A robot's wrist bends 140 degrees each way, and the leads of a small motor inside it must follow. They come out through a hollow steel trunnion on the bend axis, as a bundle about 5 mm thick. I need a piece that turns with the trunnion, guides the leads out of it and lets them wind up outside.

Zero is the trunnion's outer end face, which is 43.5 mm across. Its bore is 22 mm and runs 20.5 mm inward; behind it the wrist is open to 23 mm for another 10 mm. A cover passes 11 mm above the face, falling to 9 mm at a point 16 mm ahead of the axis.

The leads must never be flexed round less than 16 mm radius. They must be held to the piece, so that movement does not pull on the motor. Nothing may chafe them. Yearly need: 1,000.

The 16 mm flexing limit sets the head: 32 mm across. It stands 8 mm above the trunnion, which gives the bundle a full seat and still clears the falling cover.

Acetal suits the job because it is smooth, insulates and cannot cut the leads as a steel edge might. The shape is round, so it is turned from rod. A spigot of 22.09 mm presses into the 22 mm bore and needs no screw. It runs 25.5 mm in, past the trunnion's inner end, so the leads cannot rub on its edge. Its 18 mm bore is rounded by 1.2 mm inside and flares with a 4 mm radius at the mouth.

The head is a cup with a 2 mm wall. A gap 22 mm wide is milled through the rim, where the leads pass from inside to outside. A 3 mm hole through the wall takes the tie that anchors them. A plain straight-sided gap would leave a sharp edge of 47 degrees at each end of the rim, and the leads bear on the one beside the tie and would chafe. So each end of the rim is milled to a half round of 1 mm radius, and the rim's top edges are rounded by 0.5 mm.

The floor's outer edge is rounded by 0.5 mm too. For that the floor stands out 0.75 mm past the rim, to 33.5 mm across, and the lathe rounds it all the way round. The rim rises 6.5 mm above the floor, so the 5 mm bundle still has its full seat.

The part in CadQuery (millimetres):

```python
"""Lead drum. Z runs outward along the bend axis; the trunnion's outer end face, the brief's zero, is at z = 57.5."""

import math
import cadquery as cq

LEAD_IN = 0.5
TURNED_PRESS = 0.09


def polar(r, angle, centre=(0, 0)):
    return centre[0] + r * math.cos(math.radians(angle)), centre[1] + r * math.sin(math.radians(angle))


SLIM_BEARING = (40, 52, 7)
J5_SHIM = (49, 51.9, 0.5)  # chosen from the measured stack, so that the wrist's bearings have neither end play nor crush
TRUNNION_BORE = 22
J5_SHOULDER = 47
LEAD_DRUM_D = 32
LEAD_DRUM_WALL = 2
LEAD_DRUM_START = 32
LEAD_DRUM_FLOOR = 59
LEAD_DRUM_TOP = 65.5
LEAD_GAP = 22
LEAD_GAP_ANGLE = -68  # of the gap's middle, from X toward Y
LEAD_EDGE = 0.5  # radius of the rim's top edges and of the floor's outer edge, so that they cannot chafe the leads
LEAD_FOOT_D = 33.5  # the floor stands out past the rim, so that its edge is rounded on the lathe

TRUNNION_SHOULDER = J5_SHOULDER + J5_SHIM[2] + SLIM_BEARING[2]
TRUNNION_END = TRUNNION_SHOULDER + 3


def turned_body():
    """The sleeve and the floor, with the bore's mouths rounded."""
    sleeve = (TRUNNION_BORE + TURNED_PRESS) / 2
    foot = LEAD_FOOT_D / 2
    bore = (TRUNNION_BORE - 4) / 2
    near, far = 1.2, 4
    return (
        cq.Workplane("XZ")
        .moveTo(sleeve - LEAD_IN, LEAD_DRUM_START)
        .lineTo(sleeve, LEAD_DRUM_START + LEAD_IN)
        .lineTo(sleeve, TRUNNION_END)
        .lineTo(foot - LEAD_IN, TRUNNION_END)
        .lineTo(foot, TRUNNION_END + LEAD_IN)
        .lineTo(foot, LEAD_DRUM_FLOOR - LEAD_EDGE)
        .tangentArcPoint((foot - LEAD_EDGE, LEAD_DRUM_FLOOR), relative=False)
        .lineTo(bore + far, LEAD_DRUM_FLOOR)
        .tangentArcPoint((bore, LEAD_DRUM_FLOOR - far), relative=False)
        .lineTo(bore, LEAD_DRUM_START + near)
        .tangentArcPoint((bore + near, LEAD_DRUM_START), relative=False)
        .close()
        .revolve(360, (0, 0, 0), (0, 1, 0))
    )


def rim():
    """The rim, open at the lead gap; each end is a half round as wide as the wall."""
    outer = LEAD_DRUM_D / 2
    inner = outer - LEAD_DRUM_WALL
    middle = (LEAD_DRUM_D - LEAD_DRUM_WALL) / 2
    half_gap = math.degrees(math.asin((LEAD_GAP + LEAD_DRUM_WALL) / 2 / middle))
    first, last = LEAD_GAP_ANGLE + half_gap, LEAD_GAP_ANGLE + 360 - half_gap
    opposite = LEAD_GAP_ANGLE + 180
    return (
        cq.Workplane("XY", origin=(0, 0, LEAD_DRUM_FLOOR))
        .moveTo(*polar(inner, first))
        .threePointArc(polar(inner, opposite), polar(inner, last))
        .threePointArc(polar(LEAD_DRUM_WALL / 2, last + 90, polar(middle, last)), polar(outer, last))
        .threePointArc(polar(outer, opposite), polar(outer, first))
        .threePointArc(polar(LEAD_DRUM_WALL / 2, first - 90, polar(middle, first)), polar(inner, first))
        .close()
        .extrude(LEAD_DRUM_TOP - LEAD_DRUM_FLOOR)
        .faces(">Z")
        .edges()
        .fillet(LEAD_EDGE)
    )


tie_hole = (
    cq.Workplane("YZ", origin=(LEAD_DRUM_D / 2 + 0.5, 0, LEAD_DRUM_FLOOR + 1.7))
    .circle(3 / 2)
    .extrude(-(3 + 0.5))
)

result = turned_body().union(rim()).cut(tie_hole)
```
